Cables in a 26 mm bundle rise through the middle of a robot's swing drive, twisting half a turn each way, and need a fixed tube that keeps them apart from gears and grease. Heights count from its seat in the foot, where an 80 mm bore goes 34 mm down: a rotating gear with an 84 mm bore surrounds the tube from 21 to 150 mm, a lip seal for an 80 mm shaft runs on it from 188 to 198 mm at up to 100° a second, and the turret's open collar ends at 222 mm. A rubber boot above narrows from 250 mm; the yearly number is 1,000.

The lip seal and the foot's bore both ask for 80 mm, so the tube keeps that size from end to end and clears the turning gear by 2 mm all round. A 70 mm bore leaves a 5 mm wall, and gives the bundle room to twist and its loose ends room to be passed down.

Below the seat a spigot centres the tube, with an O-ring against grease. An 8 mm flange of 130 mm takes four M6 screws, whose heads stay well under the gear. The top ends at 240 mm, above the turret's collar, so liquid there can't easily run in.

It is turned from C45 hollow bar, which wastes less than solid. At the seal the surface moves at only 0.07 m/s, but the finish must carry no spiral marks, and turning leaves them: they can carry grease past the lip. So the band from 183 to 203 mm is ground after turning, with the wheel fed straight in. The ends have 1.5 mm chamfers, which suit the cables. For the seal, whose lip comes down over the top with the turret, a chamfer of that size is too short and steep: it leaves a 77 mm end at 45°, where an 80 mm shaft should taper to 75.5 mm at 15 to 30°. So the top's outer chamfer is 2.25 mm deep and 4 mm long, which makes 29°.

The model, in OpenSCAD:

```openscad
// Cable tube. z counts from the foot's underside; the seat, from which the brief's heights count, is at z = 180.

$fn = 192;
eps = 0.01;

slip = 0.04;
clear = 6.6;  // for an M6 screw

cord_groove = [4, 2.3];  // wide, deep

tube_d = 80;
tube_bore = 70;
tube_low = 160;
tube_seat = 180;
tube_flange = 130;
tube_thick = 8;
tube_top = 420;
tube_circle = 108;
tube_ring = 172;
tube_edge = 1.5;

seal_lead = [2.25, 4];  // the top's outer chamfer, deep and long: the seal's lip comes down over it

// Half section (radius, height), with every outside corner chamfered.
module half_section() {
    bore = tube_bore / 2;
    pilot = (tube_d - slip) / 2;
    flange = tube_flange / 2;
    shaft = tube_d / 2;
    face = tube_seat + tube_thick;
    e = tube_edge;

    polygon([
        [bore, tube_low + e],
        [bore + e, tube_low],
        [pilot - e, tube_low],
        [pilot, tube_low + e],
        [pilot, tube_seat],
        [flange - e, tube_seat],
        [flange, tube_seat + e],
        [flange, face - e],
        [flange - e, face],
        [shaft, face],
        [shaft, tube_top - seal_lead[1]],
        [shaft - seal_lead[0], tube_top],
        [bore + e, tube_top],
        [bore, tube_top - e]
    ]);
}

// For an O-ring on a pilot, round z.
module pilot_groove(d, z) {
    wide = cord_groove[0];
    deep = cord_groove[1];
    translate([d / 2 - deep, z - wide / 2])
        square([deep + 0.5, wide]);
}

// Clearance holes through the flange.
module screw_holes() {
    for (a = [45 : 90 : 315])
        rotate([0, 0, a])
            translate([tube_circle / 2, 0, tube_seat - eps])
                cylinder(d = clear, h = tube_thick + 2 * eps);
}

difference() {
    rotate_extrude()
        difference() {
            half_section();
            pilot_groove(tube_d, tube_ring);
        }
    screw_holes();
}
```
